Each rotor of a six-rotor spraying drone needs a seat that joins its motor to an open-framed mount at the arm's tip. The datum is the rotor's axis at the mount's top face, with X outward along the arm.

- Motor: four M3 threads on a 25 mm circle, at 45 degrees to X. Its shaft's tail, with a 7 mm clip, stands 1.8 mm below its base.
- Mount: takes 2.2 mm thread-forming screws at X ±15, Y ±15.4 mm.
- Room: X from -24 to 28.5 mm, Y ±19 mm.
- Three motor leads, 7.4 mm wide together, rise past the part at X = 24 mm.
- A speed controller is stuck beneath, over the axis, so the motor's shaft may not stand out below. Its foam pad, 2 mm thick, is cut away round the heads of the motor's screws, which are 1.65 mm high.
- Load: 14 N upward and 0.3 N m about the axis.
- 240 a year are needed.

A flat plate does the whole job, so I rout it from 2 mm phenolic laminate, which is light and insulates the leads.

The thickness comes from the shaft's tail: it stands 1.8 mm below the motor and stays inside the plate's 10 mm bore, which also clears the 7 mm clip. The controller can then lie beneath.

The outline is 50 x 37.6 mm and leaves 1 mm to the mount's neck and 1.5 mm to its outer end. A notch 10 mm wide, open at the tip, lets the three leads up. Four 3.3 mm holes take the motor's screws and four 2.4 mm holes those into the mount.

Strength is no issue. Half the thrust on the 6.6 mm between the two rows of screws gives 46 N mm, about 2 MPa across the bore.

The model, in build123d:

```python
"""Motor plate."""

from math import cos, radians, sin
from build123d import *

M3_CLEAR = 3.3
SMALL_CLEAR = 2.4
PLATE_T = 2
PLATE_HALF, PLATE_SCREW = ((-23, 15), (-18.5, 18.8), (19.5, 18.8), (27, 15)), (15, 15.4)
PLATE_BORE, LEAD_NOTCH_X, LEAD_NOTCH_W = 10, 18.5, 10
BOLT_CIRCLE = 25


def on_arm(angle, along, across=0):
    """The plan position of a point given along and across an arm."""
    a = radians(angle)
    return along * cos(a) - across * sin(a), along * sin(a) + across * cos(a)


def four(x, y):
    return [(x, y), (-x, y), (-x, -y), (x, -y)]


def both_sides(half):
    """A closed outline from its half on the +Y side, counter-clockwise."""
    return [(x, -y) for x, y in half] + list(half[::-1])


def rounded(points, radius):
    with BuildSketch() as outline:
        Polygon(*points, align=None)
        fillet(outline.vertices(), radius)
    return outline.sketch


MOTOR_HOLES = [on_arm(a, BOLT_CIRCLE / 2) for a in range(45, 360, 90)]

tip = PLATE_HALF[-1][0]
with BuildPart() as plate:
    with BuildSketch():
        add(rounded(both_sides(PLATE_HALF), 2))
        with Locations((tip, 0)):
            RectangleRounded(2 * (tip - LEAD_NOTCH_X), LEAD_NOTCH_W, 2, mode=Mode.SUBTRACT)
    extrude(amount=PLATE_T)
    Hole(PLATE_BORE / 2)
    with Locations(*MOTOR_HOLES):
        Hole(M3_CLEAR / 2)
    with Locations(*four(*PLATE_SCREW)):
        Hole(SMALL_CLEAR / 2)

result = plate.part
```
